A thin bent wooden hood on a toy car gives way under a hand, so something must back it partway along. At that place the hood is 103 mm wide inside, with inner shoulders of 12 mm radius, and its underside slopes down toward the front by 4.7 degrees; it is 47.9 mm above the deck at the part's front face. The 3 mm deck offers two slots, 3 mm wide, from 30 to 44 mm either side of the midplane, each cut 0.08 mm short so that its ends grip a 14 mm tab. Fender tabs 3 mm thick come in through the hood's sides, 24.5 mm up, and end 46 mm from the midplane. Leads to lamps and speaker pass within 15 mm of the midplane, up to 30 mm high, and are already in place when the part goes in from above. One a car, 1,000 a year.

An upright plate across the car backs the top and both shoulders at once. It is 3 mm plywood, laser-cut, to fit the deck's slots.

The outline copies the hood's inside: 103 mm wide, with 12 mm corners. The top is 47.8 mm high, 0.1 mm below the hood at the front face. Since the hood falls toward the front, that face sets the height; the rear face has more room.

A window 54 mm wide and 38 mm high is open at the foot, so the plate goes down astride the leads. What remains is a beam nearly 10 mm deep on two legs, each about 24 mm wide. Each leg has a tab that is pressed into the deck.

A notch in each outer edge, 3 mm high and 5.5 mm deep, reaches in to 46 mm and takes the fender's tab.

The part in FreeCAD (millimetres):

```python
"""Hood rib, drawn lying: x across from the midplane, y up from the deck's top, z rearward from the front face.

RIB_Y (the rear face) and BULKHEAD_Y are places along the car, forward from the rear axle.
"""

import math
import FreeCAD as App
import Part
from FreeCAD import Vector

T = 3  # sheets sanded to +-0.1; slots are cut to the thickness measured on each batch
SKIN = 1.5
LEAD_IN = 0.6
BODY_X = 53
BULKHEAD_Y = 255
HOOD_H, HOOD_SLOPE = 45.7, 4.7  # its top at the bulkhead
SHOULDER_R = 13.5
RIB_Y = 207
FORMER_GAP = 0.1
FORMER_TAB, RIB_WINDOW = (30, 44), ((-27, 27), (-T, 38))
FRONT_FENDER_H = 24.5
FENDER_REACH = 7


def cos(degrees):
    return math.cos(math.radians(degrees))


def tan(degrees):
    return math.tan(math.radians(degrees))


def hands(shape):
    return [shape, shape.mirror(Vector(0, 0, 0), Vector(1, 0, 0))]


def upright_edges(shape):
    return [e for e in shape.Edges if e.BoundBox.ZLength > T / 2]


def panel(us, vs, radius=0):
    box = Part.makeBox(us[1] - us[0], vs[1] - vs[0], T, Vector(us[0], vs[0], 0))
    return box.makeFillet(radius, upright_edges(box)) if radius else box


def layer(start, thick=T):
    return (start, start + thick)


def tab_corners(span, root, length):
    tip, lead = root + length, math.copysign(LEAD_IN, length)
    return [(span[0], root), (span[0], tip - lead), (span[0] + LEAD_IN, tip), (span[1] - LEAD_IN, tip), (span[1], tip - lead), (span[1], root)]


def tab(us, v, length):
    """A tab that points up, or down if its length is negative."""
    points = [Vector(x, y, 0) for x, y in tab_corners(us, v, length)]
    return Part.Face(Part.makePolygon(points + points[:1])).extrude(Vector(0, 0, T))


def hood_top(y):
    return HOOD_H + (BULKHEAD_Y - y) * tan(HOOD_SLOPE)


def former_blank(y):
    x, top = BODY_X - SKIN, hood_top(y + T) - SKIN / cos(HOOD_SLOPE) - FORMER_GAP
    blank = panel((-x, x), (0, top))
    shoulders = [e for e in upright_edges(blank) if e.CenterOfMass.y > top / 2]
    blank = blank.makeFillet(SHOULDER_R - SKIN, shoulders)
    return blank.multiFuse(hands(tab(FORMER_TAB, 0, -T))).removeSplitter()


rib = former_blank(RIB_Y)
rib = rib.cut(panel(*RIB_WINDOW, 6))
for slot in hands(panel((BODY_X - FENDER_REACH, BODY_X), layer(FRONT_FENDER_H))):
    rib = rib.cut(slot)

result = rib.removeSplitter()
Part.show(result)
```
